A three-part ball slide carries one side of a pull-out rack shelf. This is its fixed part. Lengths run from its front end, heights from its back face, widths from its centreline.

- Ball rows (3 mm balls): 17.26 mm either side, 5.74 mm high.
- The moving member inside is 32 mm wide at 7.3 mm height, narrows above that, and must not come out under a side push. It goes in from the end.
- It stops after 250 mm against a face at 180.5 mm; its own stops hang 4.6 mm either side, 3.0 to 5.6 mm high.
- A rubber catch needs a 3 mm raised point at 214.5 mm, 4.4 mm high.
- Four M5 screws with 5.1 mm square necks: 25, 75, 450 and 475 mm.
- A rubber buffer, 483.5 to 495.5 mm, takes 1.1 J.
- The bracket round it is 40.5 mm high inside.
- Ball load: 105 N·m couple.
- 20,000 a year.

One section along the whole length suits roll forming, so this is a C of 1.21 mm S355 strip, zinc plated. It is 40 mm high, which leaves about 0.3 mm a side in the bracket, 11 mm deep and 500 mm long.

A groove in each leg wraps the balls. Beyond it the edge turns in as a lip that reaches 0.7 mm over the moving member and keeps it in under a side push.

The screw holes are 5.3 mm squares, so the necks cannot turn. Two wings, freed by an H-shaped punch, form the stop. They are bent up only once the moving member is in, because they would block its way. Small tabs across the grooves' front ends keep the ball retainers in.

At the rear a 12 mm wide tab stands 7 mm up and carries the buffer. A dart pressed into its bend stiffens it against the closing blow. A struck dimple gives the catch its raised point.

The part in FreeCAD (millimetres):

```python
"""Outer member."""

from math import cos, radians, sin
import FreeCAD as App
import Part
from FreeCAD import Vector

SLIDE_H = 40  # so that the rear bracket round it stays within 1 U
OUTER_L = 500
MIDDLE_L = 482
OUTER_T, RAIL_T = 1.21, 1.52  # 18 gauge outside, 16 gauge for the members that run out
OUTER_R, RAIL_R = 1, 1.25  # inside their bends
STAGE = 250  # travel of each moving member
BALL = 3  # graded to each lot of raceways
RACE_R = BALL / 2 + 0.03
RACE_ANGLE = 20
GROOVE_ANGLE = 30
OUTER_DEEP = 11
OUTER_LIP = 2  # reaches over the middle member, and keeps it in under a push from the side
MIDDLE_Z = 1.5
RIB_Z = 5.6
FRONT_HOLES = (25, 75)
REAR_HOLES = (450, 475)
OUTER_HOLES = FRONT_HOLES + REAR_HOLES
NECK_HOLE = 5.3  # square, so that the depth is set with one spanner while the heads are covered
SLIT = 1.6  # punched beside the wings
STOP_L, STOP_Y = 10, 4.6  # pull-out stops: pairs of wings that meet edge on
STOP_SET, STOP_GAP = 25, 0.4  # from a detent's seat, and under the rib
KEEPER_W, KEEPER_H = 2.5, 2  # tabs at the ends of the raceways, which keep the ball retainers in
REAR_TAB_W, REAR_TAB_H = 12, 7
DART_R = 3.5  # a gusset pressed into the rear tab's bend, under the bumper
REAR_GAP_W = 31  # the outer web is cut back round the rear tab
BARB, BARB_D, BARB_Z = 0.6, 3, 5.5  # notches in the rear tab
DIMPLE_D, DIMPLE_SPREAD = 3, 1.25
DIMPLE_GAP = 1.2  # between a dimple and the rib
DETENT_L = 30
DETENT_SET = 5
DETENT_SEAT = 3
CUSHION = 4  # the last of each stage, from the detent's seat to the stops
RACE_SIN = sin(radians(RACE_ANGLE))
OUTER_BEND, RAIL_BEND = OUTER_R + OUTER_T, RAIL_R + RAIL_T
OUTER_ROW_Y = SLIDE_H / 2 - OUTER_T - RACE_R
OUTER_ROW_Z = MIDDLE_Z + RAIL_BEND + (RACE_R + RAIL_BEND) * RACE_SIN
GROOVE_Y, GROOVE_Z = ((RACE_R + OUTER_BEND) * part(radians(GROOVE_ANGLE)) for part in (cos, sin))
OUTER_SECTION = [(OUTER_ROW_Y + GROOVE_Y - OUTER_BEND - OUTER_R, 90, OUTER_R), (OUTER_ROW_Z - GROOVE_Z - OUTER_BEND, -GROOVE_ANGLE, OUTER_R),
                 (0, 2 * GROOVE_ANGLE, RACE_R), (0, -GROOVE_ANGLE, OUTER_R),
                 (OUTER_DEEP - OUTER_ROW_Z - GROOVE_Z - OUTER_BEND, 90, OUTER_R), (OUTER_LIP, 0, 0)]
MIDDLE_X = RAIL_T  # behind the inner member's flange
HELD = STAGE - CUSHION
REAR_SEAT = MIDDLE_L - DETENT_SET - DETENT_L / 2 - DETENT_SEAT
BUMP_X = MIDDLE_X + REAR_SEAT - HELD
BUMP_H = RIB_Z - DIMPLE_GAP - OUTER_T
OUTER_STOP_X = MIDDLE_X + REAR_SEAT - STOP_SET - STOP_L - STAGE
OUTER_STOP_H = RIB_Z - STOP_GAP - OUTER_T
STOP_ROOT = STOP_Y + OUTER_R + OUTER_T / 2
REAR_TAB_ARC = radians(90) * (OUTER_R + OUTER_T / 2)
REAR_TAB_ROOT = OUTER_L - REAR_TAB_ARC - (REAR_TAB_H - OUTER_R)
REAR_TAB_X = REAR_TAB_ROOT + OUTER_R + OUTER_T / 2
DART = Vector(REAR_TAB_ROOT + OUTER_R, 0, OUTER_T)
DART_AXIS = Vector(1, 0, 1).normalize()
BARB_Y = (REAR_TAB_W + BARB_D) / 2 - BARB
BOTH = (1, -1)


def polar(length, angle):
    return Vector(length * cos(angle), length * sin(angle), 0)


def profile(steps, t):
    """The face of a bent sheet that starts along x and lies between y = 0 and t."""
    sides = []
    tips = []
    for face in (0, t):
        edges = []
        point, way = Vector(0, face, 0), 0
        for flat, angle, radius in steps:
            if flat:
                end = point + polar(flat, way)
                edges.append(Part.LineSegment(point, end).toShape())
                point = end
            if angle:
                turn = radians(angle)
                bend = radius + (t - face if angle > 0 else face)
                middle = point + polar(2 * bend * sin(abs(turn) / 4), way + turn / 4)
                end = point + polar(2 * bend * sin(abs(turn) / 2), way + turn / 2)
                edges.append(Part.Arc(point, middle, end).toShape())
                point = end
                way += turn
        sides.append(edges)
        tips.append(point)
    tip = Part.LineSegment(*tips).toShape()
    root = Part.LineSegment(Vector(0, t, 0), Vector(0, 0, 0)).toShape()
    return Part.Face(Part.Wire(sides[0] + [tip] + sides[1][::-1] + [root]))


def sheet(steps, origin, along, toward, width):
    """A bent sheet that starts along one direction and bends toward the other."""
    across = along.cross(toward)
    face = profile(steps, OUTER_T)
    face.Placement = App.Placement(origin, App.Rotation(along, toward, across))
    return face.extrude(across * width)


def tab(origin, along, toward, height, width):
    """A tongue bent up square, to stand so high over its sheet."""
    steps = [(0, 90, OUTER_R), (height - OUTER_R, 0, 0)]
    return sheet(steps, origin - along.cross(toward) * (width / 2), along, toward, width)


def opening(x, length, width):
    return Part.makeBox(length, width, OUTER_T, Vector(x - length / 2, -width / 2, 0))


def dimple(z):
    return Part.makeCone(DIMPLE_D / 2 + DIMPLE_SPREAD * BUMP_H, DIMPLE_D / 2, BUMP_H, Vector(BUMP_X, 0, z))


def dart(radius):
    return Part.makeCylinder(radius, 4 * DART_R, DART - DART_AXIS * (2 * DART_R), DART_AXIS)


def gusset():
    """What stands of the dart inside the rear tab's bend."""
    corner = Part.makeBox(
        REAR_TAB_H, REAR_TAB_W, REAR_TAB_H,
        Vector(REAR_TAB_ROOT + OUTER_R - REAR_TAB_H, -REAR_TAB_W / 2, OUTER_T),
    )
    return dart(DART_R).common(corner)


half = sheet(OUTER_SECTION, Vector(0, 0, 0), Vector(0, 1, 0), Vector(0, 0, 1), OUTER_L)
outer = half.fuse(half.mirror(Vector(0, 0, 0), Vector(0, 1, 0))).removeSplitter()

# openings in the web
for x in OUTER_HOLES:
    outer = outer.cut(opening(x, NECK_HOLE, NECK_HOLE))
rear_gap = opening(OUTER_L, 2 * (OUTER_L - REAR_TAB_ROOT), REAR_GAP_W)
stop_window = opening(OUTER_STOP_X, STOP_L + 2 * SLIT, 2 * STOP_ROOT)
outer = outer.cut(rear_gap).cut(stop_window)

outer = outer.fuse(dimple(OUTER_T)).cut(dimple(0))  # the rear detent rides onto it

for side in BOTH:
    # the wings, bent up from the web
    outer = outer.fuse(tab(Vector(OUTER_STOP_X, side * STOP_ROOT, 0), Vector(0, -side, 0), Vector(0, 0, 1), OUTER_STOP_H, STOP_L))
    # the keepers, bent across the raceways once the balls are in
    outer = outer.fuse(tab(Vector(0, side * SLIDE_H / 2, OUTER_ROW_Z), Vector(-1, 0, 0), Vector(0, -side, 0), KEEPER_H, KEEPER_W))

outer = outer.fuse(tab(Vector(REAR_TAB_ROOT, 0, 0), Vector(1, 0, 0), Vector(0, 0, 1), REAR_TAB_H, REAR_TAB_W))  # carries the bumper
for side in BOTH:
    barb = Part.makeCylinder(BARB_D / 2, 2 * OUTER_T, Vector(REAR_TAB_X - OUTER_T, side * BARB_Y, BARB_Z), Vector(1, 0, 0))
    outer = outer.cut(barb)
outer = outer.removeSplitter().fuse(gusset()).cut(dart(DART_R - OUTER_T))

result = outer.removeSplitter()
Part.show(result)
```
